An idler gear between a motor pinion and a drive gear turns on this fixed stub, which stands inward from a robot's side wall.

- Datum: the wall's inner face, on the gear's axis.
- Wall: aluminium, 7 mm thick, with an 8 mm hole through it.
- Bearing: 8 x 19 x 6 mm, pressed into the gear. Its inner ring must sit 2 to 8 mm inward of the datum, held both ways.
- Inward, a gearbox plate stands 10.5 mm from the datum. Outward, a track runs 5 mm from the wall's outer face.
- Load: two tooth forces of 167 N, on opposite sides of the gear and acting the same way.
- The stub must be removable, and rain must not get in past it.
- Needed: 600 a year.

The two tooth forces add up to 334 N at the bearing's middle, 5 mm from the wall. I turn the stub from C45 bar; it is short and needs no hardening, since the bearing's ring does not turn on it.

An 11 mm collar, 2 mm thick, sits against the wall and sets the bearing's place. Beyond it the seat is 8.005 mm, a light press in the ring. A 7.6 mm groove holds a circlip on the other side. The end lies 9.6 mm from the wall, 0.9 clear of the gearbox plate.

The pilot in the wall is 7.98 mm and 6.5 long. That is 0.5 shorter than the wall is thick, so an M4 screw and a wide washer outside pull the collar tight. Threadlocker seals the fit.

The pilot is hollow for the M4 thread. At the wall face it sees 334 x 5 / 47 mm³ = 36 MPa, which is low for this steel.

The model, in build123d:

```python
"""Gear stub."""

from build123d import *

DOWN = (Align.CENTER, Align.CENTER, Align.MAX)
TIGHT = 0.02  # clearance of the pilot in the wall's 8 mm hole
HULL_Z = 62
WALL = 7
CIRCLIPS = {25: (23.9, 1.2, 3, 4.4, 4, 4.2, 2), 10: (9.6, 1, 1.8, 3.3, 2.8, 2, 1.5), 8: (7.6, 0.8, 1.5, 3.2, 2.4, 1.8, 1.2)}  # DIN 471: groove, thickness, back, lug, lug width, gap, eye
GEAR_Z = 46
RELAY_BEARING = (8, 19, 6)  # 698
STUB_COLLAR_D = 11
STUB_PILOT_L = 6.5
STUB_THREAD = 8
RELAY_BEARING_Z = GEAR_Z + 1


def chamfered(steps, inward):
    """Points (diameter, z) of a turned outline. A third number chamfers that corner; inward is -1 outside and 1 in a bore."""
    points = []
    for k, (d, z, *c) in enumerate(steps):
        if not c:
            points.append((d, z))
        elif k + 1 < len(steps) and steps[k + 1][0] == d:
            points += [(d + 2 * inward * c[0], z), (d, z + c[0])]
        else:
            points += [(d, z - c[0]), (d + 2 * inward * c[0], z)]
    return points


def turned(outside, inside=None, grooves=()):
    """A turned body about Z. grooves: (diameter, z, width) on the outside."""
    outer = chamfered(outside, -1)
    inner = chamfered(inside, 1) if inside else [(0, outer[0][1]), (0, outer[-1][1])]
    with BuildPart() as body:
        with BuildSketch(Plane.XZ) as section:
            Polygon(*[(d / 2, z) for d, z in outer + inner[::-1]], align=None)
            for d, z, w in grooves:
                with Locations((d / 2, z)):
                    Rectangle(d, w, align=(Align.MIN, Align.MIN), mode=Mode.SUBTRACT)
        revolve(section.sketch, Axis.Z)
    return body.part


def stub_outline():
    """z = 0 lies on the inside of the hull's wall. Outside and circlip groove."""
    d, _, width = RELAY_BEARING
    seat = RELAY_BEARING_Z - HULL_Z + WALL
    groove, thick = CIRCLIPS[d][:2]
    outside = [(d + 0.005, seat - thick - 0.8, 0.2), (d + 0.005, seat + width), (STUB_COLLAR_D, seat + width), (STUB_COLLAR_D, 0), (d - TIGHT, 0), (d - TIGHT, STUB_PILOT_L, 0.4)]
    return outside, [(groove, seat - thick - 0.1, thick + 0.1)]


outside, grooves = stub_outline()
blank = turned(outside, None, grooves)
with BuildPart() as stub:
    add(blank)
    with Locations((0, 0, STUB_PILOT_L)):
        Cylinder(4 / 2, STUB_THREAD + 1.5, align=DOWN, mode=Mode.SUBTRACT)

result = stub.part
```
